Eight status lamps sit in a row at the top of a machine's front cover. This piece holds their lenses in front of the LEDs and keeps each lamp's light to itself.

Measure from the front face of the lamp circuit board, at the middle of the row. The board is 324 × 52, with LEDs behind each lens and M3 screw holes at 144 either side. The lenses are acrylic, 32 × 26 × 3 with R2.5 corners, at 34 pitch, and are glued in from the front. The cover has an opening of 277 × 31 with R3 corners. Its inner face is 12.4 and its outer face 14.6 in front of the board, and the lenses should lie about level with the outside.

There is no load beyond a cleaning cloth with isopropanol. We build 400 a year, and there is no tooling money for this part.

With no money for a mould, I mill it from ABS block. All its features can be cut from the front, and ABS glues well to the lenses.

The body is 276 × 30, which leaves 0.5 mm along each side of the cover's opening and 0.3 mm at its corners. At 14.8 deep it stands 0.2 proud of the cover. Ears 12 long and 4.4 thick carry on behind the cover to take the M3 screws at ±144; the screw heads stay well clear of its inner face.

Each lens lies in a seat 3 deep with 0.1 mm of play at each edge. It rests on a ledge about 2 mm wide, which takes the glue. Behind it a 28 × 22 window goes through to the LEDs. The webs between the windows are 6 mm thick and stop light from reaching the next lamp. Between the seats themselves 1.8 mm is left.

The part in FreeCAD (millimetres):

```python
"""Lamp housing."""

import FreeCAD as App
import Part
from FreeCAD import Vector

SIDES = (-1, 1)
CLEAR = {3: 3.4, 4: 4.5, 5: 5.5, 6: 6.6, 8: 9}  # ISO 273 medium
SEAT_PLAY = 0.2  # a milled seat is so much wider and higher than its piece, half at each edge
LAMPS = 8
LAMP_PITCH = 34
LAMP_W, LAMP_H, LAMP_R, LENS_R = 276, 30, 2, 2.5
LENS = (32, 26, 3)
LAMP_SCREWS = [(s * 144, 0) for s in SIDES]
LAMP_DEPTH, LAMP_EAR, LAMP_EAR_L, LENS_LEDGE = 14.8, 4.4, 12, 2


def prism(w, h, r, start, end, x=0):
    """A block centred on (x, 0), with its upright edges rounded."""
    box = Part.makeBox(w, h, end - start, Vector(x - w / 2, -h / 2, start))
    upright = [e for e in box.Edges if e.BoundBox.ZLength > (end - start) / 2]
    return box.makeFillet(r, upright)


def make_lamp_housing():
    base = prism(LAMP_W + 2 * LAMP_EAR_L, LAMP_H, LAMP_R, 0, LAMP_EAR)
    body = prism(LAMP_W, LAMP_H, LAMP_R, LAMP_EAR, LAMP_DEPTH)
    housing = base.fuse(body).removeSplitter()
    for grow, floor in ((SEAT_PLAY, LAMP_DEPTH - LENS[2]), (-2 * LENS_LEDGE, 0)):
        pockets = [
            prism(LENS[0] + grow, LENS[1] + grow, LENS_R + SEAT_PLAY / 2,
                  floor, floor + LAMP_DEPTH, (i - (LAMPS - 1) / 2) * LAMP_PITCH)
            for i in range(LAMPS)
        ]
        housing = housing.cut(pockets)
    holes = [Part.makeCylinder(CLEAR[3] / 2, LAMP_EAR, Vector(x, y, 0)) for x, y in LAMP_SCREWS]
    return housing.cut(holes)


result = make_lamp_housing()
Part.show(result)
```
